The first gear of a small servo's reduction turns with the motor. Heights are in mm from the motor's top face.

- Motor: smooth 0.8 shaft ending at 1.05; a nose 1.8 across rises to 0.1.
- It drives a 40-tooth wheel of module 0.15 and 20° pressure angle, at 3.825 centre distance. The wheel lies between 0.3 and 0.9, has a profile shift of −0.35 and an addendum of 1 module. Backlash 0.03.
- Another wheel passes overhead at 2.1.
- Torque 0.18 mN m at stall, speed up to 45,000 rpm.
- It must not slip on the shaft, also after lying at 60 °C.
- 200,000 a year.

The centre distance leaves 11 teeth. So few would be undercut, so the profile is shifted outward by 0.35, equal and opposite to the wheel's. The tooth force is only 0.18 / 0.825 = 0.22 N, and moulded acetal carries it.

The grip on the shaft is the harder problem. Only 0.29 mm of wall remains between the 0.82 mm bore and the tooth roots, and a plain press fit would stretch it. Six ribs, 0.1 mm wide and 0.72 mm across their crests, are crushed by the shaft before the hub gives. Heat relaxes this grip, so it needs a test at 60 °C.

The bore is blind, 0.9 mm deep. Its closed end stops on the shaft's tip and sets the pinion 0.05 mm above the nose. It also lets the mould fill through one gate in the middle, so the thin hub has no weld line. At 1.7 mm high, the pinion stays 0.25 mm below the wheel overhead.

The part in CadQuery (millimetres):

```python
"""Motor pinion. Its lower end is at z = 0, which lies 0.15 above the motor's top face."""

from math import acos, cos, degrees, radians, sin, tan
import cadquery as cq


class Stage:
    def __init__(self, pinion, wheel, module, pressure_angle, shift, addenda, backlash):
        self.pinion = pinion
        self.wheel = wheel
        self.module = module
        self.pressure_angle = pressure_angle
        self.shift = shift
        self.addenda = addenda
        self.backlash = backlash


LEAD_IN, FLARE = 0.3, 0.2  # length of the lead-in cone, and how much wider than the shaft its mouth is, on the diameter
FIRST_STAGE = Stage(11, 40, 0.15, 20, 0.35, (0.95, 1), 0.03)
TIP_CLEARANCE, TOOTH_CHAMFER = 0.2, 0.2  # the first in modules
AXLE_D = 0.8
PINION_H = 1.7
PINION_END_T = 0.8
SEAT_PLAY, RIB_CRUSH = 0.01, 0.05  # a side; the second only sets the narrow end of the lead-in cone, as the shaft crushes these ribs by 0.04
PINION_RIBS, PINION_RIB_W, PINION_BORE_D = 6, 0.1, 0.72  # fine ribs, which give before the pinion's thin hub does; the bore is gauged over their crests


def polar(r, angle):
    return r * cos(radians(angle)), r * sin(radians(angle))


def tooth_circles(stage, pinion):
    """Radii of the pitch, tip and root circles. Pinions are shifted out and wheels in."""
    teeth, shift = (stage.pinion, stage.shift) if pinion else (stage.wheel, -stage.shift)
    addendum, mates_addendum = stage.addenda if pinion else reversed(stage.addenda)
    return [stage.module * (teeth / 2 + rise) for rise in (0, shift + addendum, shift - mates_addendum - TIP_CLEARANCE)]


def gear_outline(stage, z, pinion):
    """Involute teeth with round roots, the first on +X."""
    teeth, shift = (stage.pinion, stage.shift) if pinion else (stage.wheel, -stage.shift)
    module, alpha = stage.module, radians(stage.pressure_angle)
    pitch_r, tip_r, root_r = tooth_circles(stage, pinion)
    base_r = pitch_r * cos(alpha)
    start_r = max(base_r, root_r + TIP_CLEARANCE * module)
    foot_r = root_r + TIP_CLEARANCE * module if pinion else start_r
    half_at_pitch = 90 / teeth + degrees((2 * shift * tan(alpha) - stage.backlash / module / 2) / teeth)

    def half(r):
        pressure = acos(min(base_r / r, 1))
        return half_at_pitch + degrees(tan(alpha) - alpha - tan(pressure) + pressure)

    middle_r = (start_r + tip_r) / 2
    step = 360 / teeth
    outline = cq.Workplane("XY", origin=(0, 0, z)).moveTo(*polar(foot_r, -half(start_r)))
    for k in range(teeth):
        middle = k * step
        if start_r > foot_r:
            outline = outline.lineTo(*polar(start_r, middle - half(start_r)))
        outline = (
            outline.threePointArc(polar(middle_r, middle - half(middle_r)), polar(tip_r, middle - half(tip_r)))
            .lineTo(*polar(tip_r, middle + half(tip_r)))
            .threePointArc(polar(middle_r, middle + half(middle_r)), polar(start_r, middle + half(start_r)))
        )
        if start_r > foot_r:
            outline = outline.lineTo(*polar(foot_r, middle + half(start_r)))
        outline = outline.threePointArc(polar(root_r, middle + step / 2), polar(foot_r, middle + step - half(start_r)))
    return outline.close()


def pinion_teeth(stage, z_bottom, z_top):
    """A pinion whose teeth are chamfered at the top, where its wheel is put on."""
    tip_r = tooth_circles(stage, pinion=True)[1]
    chamfer = (
        cq.Workplane("XZ")
        .polyline([(tip_r - TOOTH_CHAMFER, z_top), (tip_r + TOOTH_CHAMFER, z_top - 2 * TOOTH_CHAMFER), (tip_r + TOOTH_CHAMFER, z_top)])
        .close()
        .revolve(360, (0, 0), (0, 1))
    )
    return gear_outline(stage, z_bottom, pinion=True).extrude(z_top - z_bottom).cut(chamfer)


bore_depth = PINION_H - PINION_END_T
ribs = (
    cq.Workplane("XY")
    .polarArray(AXLE_D / 2, 0, 360, PINION_RIBS)
    .rect(AXLE_D / 2, PINION_RIB_W)
    .extrude(bore_depth)
)
bore = (
    cq.Workplane("XY")
    .circle(AXLE_D / 2 + SEAT_PLAY)
    .extrude(bore_depth)
    .cut(ribs)
    .union(cq.Workplane("XY").circle(PINION_BORE_D / 2).extrude(bore_depth))
)
lead_in = cq.Workplane(obj=cq.Solid.makeCone(AXLE_D / 2 + FLARE / 2, AXLE_D / 2 - 2 * RIB_CRUSH, LEAD_IN))

result = pinion_teeth(FIRST_STAGE, 0, PINION_H).cut(bore).cut(lead_in)
```
